One of four feet on which a 14 kg underwater drone stands on deck. Heights count from the floor.

- It is bonded under a curved plastic shell, 2.5 mm thick, whose outside here lies 55 to 70 mm above the floor and slopes.
- Two upright 4 mm holes in the shell, 9 mm ahead of and behind the foot's centre, locate it.
- A battery lid 116 mm across has its centre 65 mm inboard and 38 mm aft of the foot's centre. Its underside is 34 mm above the floor, and it must drop straight down past the foot.
- A careless landing puts 210 N on this foot.
- Salt water, sun, rough decks.
- 60 a year.

The lid asks for a slim foot low down, while the glue wants area at the top. So the foot tapers: 13 × 26 mm at the sole, widening at a rate that would reach 25 × 44 mm at 80 mm up. Beside the lid it is still narrow enough to leave nearly 4 mm.

Its top is cut to the shell's own surface with 0.2 mm left for glue, so the load spreads over the whole joint. Two 3.8 mm pegs enter the 4 mm holes and end about level with the shell's inner face: because the shell slopes, they stop about 0.5 mm short of it on their axes and stand up to 0.1 mm proud at one edge.

I print it in ASA, standing on its sole. The load then presses the layers together, and the curved top costs nothing extra. The sole's edge is rounded 2 mm. Over the remaining flat of about 9 × 22 mm, 210 N is roughly 1 MPa.

The part in CadQuery (millimetres):

```python
"""Port stern foot. z counts from the seam between the drone's two shells, so the floor is at z = -129; the nose points to -y and port is +x."""

import math
import cadquery as cq

FOOT_Z = -129
SIDES = (1, -1)
SKIN_ROWS = [
    (-281, 24, 9, 2.5, 0, 0, 1), (-281, 80, 28, 3, 1, 0, 1), (-281, 140, 48, 3.6, 3, 0, 1), (-281, 185, 62, 4.2, 6, 0, 1),
    (-280, 203, 70, 4.6, 8, 0, 1), (-266, 205, 76, 4.8, 8, 0, 0.96), (-238, 206, 83, 5, 6, 0, 0.8), (-195, 207, 89, 5.5, 5, 0, 0.55),
    (-130, 207, 94, 6, 2, 0, 0.22), (-55, 207, 97, 6.2, 0, 0, 0), (20, 205, 90, 6, 2, 0, 0), (95, 200, 54, 5, 26, 0, 0),
    (150, 190, 56, 4.5, 20, 0, 0), (200, 175, 56, 4, 12, 0, 0)]
NOSE_SWEEP, NOSE_RAKE = 680, 250  # the nose falls back by x^2 / sweep + z^2 / rake
HUMP_SPAN, BROW_AT, BROW_SPAN = 0.48, 0.54, 0.26  # shares of the half width
SHELL_WALL = 2.5
SHELL_DRAFT = 3
BOND_LINE = 0.2
PEG_D, PEG_PLAY = 4, 0.2  # two pegs place each piece that is bonded to the bottom shell
FOOT_PEG = 9
FOOT_AT = (65, 84)
FOOT_SOLE, FOOT_ROOT, FOOT_H = (13, 26), (25, 44), 80


def bell(u):
    return math.cos(u * math.pi / 2) ** 2 if abs(u) < 1 else 0


def skin_section(u):
    """The port half of the skin's section, u rows from the nose, from seam to crown, with the length run along it."""
    rows = SKIN_ROWS
    rows = [[2 * a - b for a, b in zip(rows[0], rows[1])], *rows, [2 * a - b for a, b in zip(rows[-1], rows[-2])]]
    k = min(max(int(u), 0), len(rows) - 4)
    t = u - k
    weights = ((1 - t) ** 3, 3 * t ** 3 - 6 * t * t + 4, -3 * t ** 3 + 3 * t * t + 3 * t + 1, t ** 3)
    y, half, high, n, hump, brow, sweep = (sum(w * row[i] for w, row in zip(weights, rows[k:])) / 6 for i in range(7))
    draft, points = math.tan(math.radians(SHELL_DRAFT)), []
    for step in range(241):
        c, s = math.cos(step * math.pi / 480), math.sin(step * math.pi / 480)
        across, rise = (v / (c ** n + s ** n) ** (1 / n) for v in (c, s))
        z = high * rise + hump * bell(across / HUMP_SPAN) + brow * bell((across - BROW_AT) / BROW_SPAN)
        x = (half - draft * high * rise) * across
        points.append((x, y + sweep * (x * x / NOSE_SWEEP + z * z / NOSE_RAKE + draft * z), z))
    run = [0]
    for a, b in zip(points, points[1:]):
        run.append(run[-1] + math.dist(a, b))
    return points, run


def skin_point(section, v):
    points, run = section
    k = min(max(sum(r <= v * run[-1] for r in run) - 1, 0), len(run) - 2)
    t = (v * run[-1] - run[k]) / (run[k + 1] - run[k])
    return cq.Vector(*(a + (b - a) * t for a, b in zip(points[k], points[k + 1])))


def skin(depth=0):
    """The bottom half of the body, less depth all round; it runs a little past the seam."""
    count, across, sections = 3 * (len(SKIN_ROWS) - 1), 18, []
    for i in range(count + 1):
        u, half = i / 3, []
        fore, here, aft = skin_section(u - 0.01), skin_section(u), skin_section(u + 0.01)
        for j in range(across + 1):
            v = j / across
            normal = (skin_point(aft, v) - skin_point(fore, v)).cross(skin_point(here, v + 0.01) - skin_point(here, v - 0.01))
            half.append(skin_point(here, v) - normal.normalized() * depth)
        half = [half[0] * 2 - half[1], *half]
        if i in (0, count):
            end_y = half[1].y
            half = [cq.Vector(p.x, end_y, p.z) for p in half]
        points = [cq.Vector(p.x, p.y, -p.z) for p in half[:-1]]
        points.append(cq.Vector(0, half[-1].y, -half[-1].z))
        points += [cq.Vector(-p.x, p.y, -p.z) for p in half[-2::-1]]
        curve = cq.Edge.makeSpline(points, parameters=list(range(len(points))))
        sections.append(cq.Wire.assembleEdges([curve, cq.Edge.makeLine(points[-1], points[0])]))
    return cq.Solid.makeLoft(sections)


def belly_hole(body, x, y):
    """Where a line straight down from the seam leaves the bottom shell."""
    line = cq.Edge.makeLine(cq.Vector(x, y, 0), cq.Vector(x, y, FOOT_Z))
    return x, y, min(v.Z for v in line.intersect(body).Vertices())


def peg(x, y, z):
    return (
        cq.Workplane("XY", origin=(x, y, z - 3))
        .circle((PEG_D - PEG_PLAY) / 2)
        .extrude(3 + SHELL_WALL - 0.3)
        .faces(">Z")
        .chamfer(0.4)
    )


sole, root = (cq.Sketch().rect(*size).vertices().fillet(size[0] * 0.4) for size in (FOOT_SOLE, FOOT_ROOT))
foot = (
    cq.Workplane("XY", origin=(*FOOT_AT, FOOT_Z))
    .placeSketch(sole, root.moved(cq.Location(cq.Vector(0, 0, FOOT_H))))
    .loft()
    .faces("<Z")
    .edges()
    .fillet(2)
    .cut(cq.Workplane(obj=skin(-BOND_LINE)))
)

body = skin()
for t in SIDES:
    foot = foot.union(peg(*belly_hole(body, FOOT_AT[0], FOOT_AT[1] + t * FOOT_PEG)))

result = foot
```
